Design a service door for the outer wall of a sheet-metal cabinet that works outdoors. One is needed on the right cabinet and one on the left, which is its mirror image.

From the cabinet's rear lower corner, y forward and z up, the opening runs from y = 64 to 621 and z = 30 to 401 mm. Foam tape, 10 mm wide and 1.5 mm thick, goes round it, starting 1 mm outside the edge, and is squeezed to 1 mm. Behind the door 15 mm are free. On the right cabinet a control panel begins at y = 637.

Two bought surface hinges turn about y = 50. Their door leaves are fixed at y = 69, z = 87 and 323. The bought quarter-turn lock has an M22 neck, and its tongue reaches 38 mm from its axis to grip behind the wall. The door carries only its own weight. The right cabinet holds a 230 V charger, so its door is earthed through an M5 × 12 weld stud on the inner face, at y = 110, z = 370. Forty a year.

The door has to cover the opening, press on the tape and carry itself. It is a flat 2 mm sheet of DC01, laser-cut, with a frame welded to its inner face, and powder-coated. Being flat, the same blank turned over serves both cabinets, which a folded edge would prevent; only the frame goes on the other face.

It measures 581 × 410 mm and lies from y = 52 to 633 and z = 3 to 413. That laps the opening by 12 mm at the sides and top, enough for the tape, and by 27 mm at the bottom. It leaves 4 mm to the control panel. The corners have a 3 mm radius.

Two 3.8 mm pilot holes, 17 mm from the rear edge, take the hinges' tapping screws. Two locks sit in 22.4 mm holes at y = 604, z = 372 and 75. There the opening's front edge is 17 mm away, so each tongue reaches 21 mm behind the wall. Turned down, the lower tongue ends 7 mm above the opening's lower edge.

A bare sheet with only the upper lock is too limp to press on the tape all round. At the lower front corner, 370 mm below that lock, one newton lifts it by about 1 mm, twice the tape's squeeze. Hence the second lock, and a frame of 12 mm square bar, S235, stitch-welded to the inner face: two lengths from y = 78 to 580, at z = 42 and 389, and two uprights between them, at y = 84 and 574. Without the uprights, the tape would bow the front edge outward between the locks. The frame takes 12 of the 15 mm that are free. The door is straightened after welding, before it is coated.

Soft foam, squeezed by a third, pushes back with about 0.3 N per mm of this tape. The longest span is 535 mm, from hinge to lock. With 48 mm of the sheet, a bar has a second moment of area of 4,580 mm⁴, so it bows by 5 × 0.3 × 535⁴ / (384 × 210,000 × 4,580) = 0.33 mm. That is less than the 0.5 mm of squeeze, so the tape stays pressed. A 12 × 12 × 1.5 mm tube would be lighter, but would bow by 0.5 mm.

The right door's earth stud, at y = 110, z = 370, is welded on before coating and masked from the powder, or a fault in the charger could make the door live. The left door does without it.

CAD program (build123d, mm):

```python
"""Door.

x runs forward and y up from the door's own rear lower corner, which lies at y = 52, z = 3 on the cabinet. This is the right door, and z = 0 is the sheet's inner face. The left door is its mirror image, without the earth stud.
"""

from build123d import *

RIGHT = (1, 0, 0)
FRONT = (0, 1, 0)
UP = (0, 0, 1)
UNDER = (Align.CENTER, Align.CENTER, Align.MAX)
PILOT = 3.8  # for tapping screws 4.8
SHEET = 2
DOOR_AT = (52, 3)
DOOR_W = 581
DOOR_H = 410
HINGE_ZS = (87, 323)
HINGE_SCREW = 17
LOCK_ATS = ((604, 372), (604, 75))
FRAME_BAR = 12  # square bar, stitch-welded to the inner face
FRAME_MIDDLE = (329, 215.5)
FRAME_W = 502
FRAME_H = 359
EARTH_STUD_AT = (110, 370)
EARTH_STUD_D = 5  # M5, welded on before coating and masked from the powder
EARTH_STUD_L = 12
CONTROL_HOLE = 22.4


def less(point, origin):
    return point[0] - origin[0], point[1] - origin[1], *point[2:]


def place(at, z=UP, x=None):
    """A frame at a point. With z to the right, a sketch lies in (y, z); with z to the rear, in (x, z)."""
    return Location(Plane(Vector(*at), x_dir=x or (FRONT if abs(tuple(z)[0]) > 0.9 else RIGHT), z_dir=z))


def rounded(w, h, r, at=(0, 0)):
    with BuildSketch() as outline:
        with Locations(at):
            RectangleRounded(w, h, r)
    return outline.sketch


def holes(d, *points, way=UP, depth=None):
    """Holes whose mouths look toward way: through the piece, or so deep."""
    with Locations(*[place(point, way) for point in points]):
        if depth:
            Cylinder(d / 2, depth, align=UNDER, mode=Mode.SUBTRACT)
        else:
            Hole(d / 2)


with BuildPart() as door:
    extrude(rounded(DOOR_W, DOOR_H, 3, (DOOR_W / 2, DOOR_H / 2)), SHEET)
    holes(PILOT, *[(HINGE_SCREW, z - DOOR_AT[1]) for z in HINGE_ZS])
    holes(CONTROL_HOLE, *[less(point, DOOR_AT) for point in LOCK_ATS])
    with BuildSketch():
        with Locations(less(FRAME_MIDDLE, DOOR_AT)):
            Rectangle(FRAME_W, FRAME_H)
            Rectangle(FRAME_W - 2 * FRAME_BAR, FRAME_H - 2 * FRAME_BAR, mode=Mode.SUBTRACT)
    extrude(amount=-FRAME_BAR)
    with Locations(place(less(EARTH_STUD_AT, DOOR_AT))):
        Cylinder(EARTH_STUD_D / 2, EARTH_STUD_L, align=UNDER)

result = door.part
```
